Two of these side members, 120 a year, carry the tool in front of a tracked mower. From the rear pivot, the front pivot lies 650 mm forward and 230 mm down, and both take bosses of 64 mm outside diameter. Two cross tubes, 88.9 mm in diameter, butt against the inner face at 123 forward, 44 down and at 405 forward, 148 down. A cylinder pulls with up to 46 kN on a lug that stands on the top edge, 115 to 250 mm behind the front pivot. If the tool is caught, the front pivot sees 16 kN across the member.

The arm mostly bends in its own plane, so a deep flat plate suits it: 20 mm S355, laser cut in one outline with both boss holes. The ends are rounded to 54 mm, which leaves 22 mm of steel round each 64.4 mm hole.

At the rear of the lug, the 16 kN alone gives 16 kN × 0.25 m = 4.0 kN m. The arm is at least 108 mm deep, so 20 × 108² / 6 = 38,900 mm³ and the stress is about 103 MPa. The cylinder's pull along the arm adds at most 46,000 / 2,160 = 21 MPa. These sums are on the safe side: the cylinder's pin stands about 90 mm above the arm's middle line, so its pull bends the arm the other way by 46 kN × 0.09 m, about 4 kN m, and what is left is well under 4.0 kN m.

Towards the middle the outline swells to about 125 mm. Both cross tubes then land wholly on the plate, with room for a weld all round. They butt against the face, so the plate needs no holes for them where it works hardest.

CAD program (FreeCAD, mm):

```python
"""Lift arm. X is forward and Z up; the rear pivot (ARM_PIVOT) lies at x = 680, z = 520, and the middle of the plate's thickness at y = 0."""

import math
import FreeCAD as App
import Part
from FreeCAD import Vector

BOSS_D = 64
ARM_T = 20
ARM_PIVOT = (680, 520)
TILT_PIVOT = (1330, 290)


def wraps(wheels):
    """The angles at which a band arrives at and leaves each wheel (u, v, radius), counter-clockwise."""
    leave = [math.atan2(b[1] - a[1], b[0] - a[0]) - math.acos((a[2] - b[2]) / math.dist(a[:2], b[:2])) for a, b in zip(wheels, wheels[1:] + wheels[:1])]
    return [(leave[k - 1], leave[k - 1] + (leave[k] - leave[k - 1]) % math.tau) for k in range(len(wheels))]


def hull(wheels, y):
    """The face inside a band drawn round circles (x, z, radius), at height y."""
    runs = [[Vector(u + r * math.cos(t), y, v + r * math.sin(t)) for t in (a, (a + b) / 2, b)]
            for (u, v, r), (a, b) in zip(wheels, wraps(wheels))]
    edges = []
    for run, following in zip(runs, runs[1:] + runs[:1]):
        edges.append(Part.Arc(*run).toShape())
        edges.append(Part.LineSegment(run[-1], following[0]).toShape())
    return Part.Face(Part.Wire(edges))


ARM_OUTLINE = [(*ARM_PIVOT, 54), (1050, 378, 60), (*TILT_PIVOT, 54), (900, 445, 56)]

arm = hull(ARM_OUTLINE, -ARM_T / 2).extrude(Vector(0, ARM_T, 0))
holes = [Part.makeCylinder((BOSS_D + 0.4) / 2, 2 * ARM_T, Vector(x, -ARM_T, z), Vector(0, 1, 0))
         for x, z in (ARM_PIVOT, TILT_PIVOT)]

result = arm.cut(holes)
Part.show(result)
```
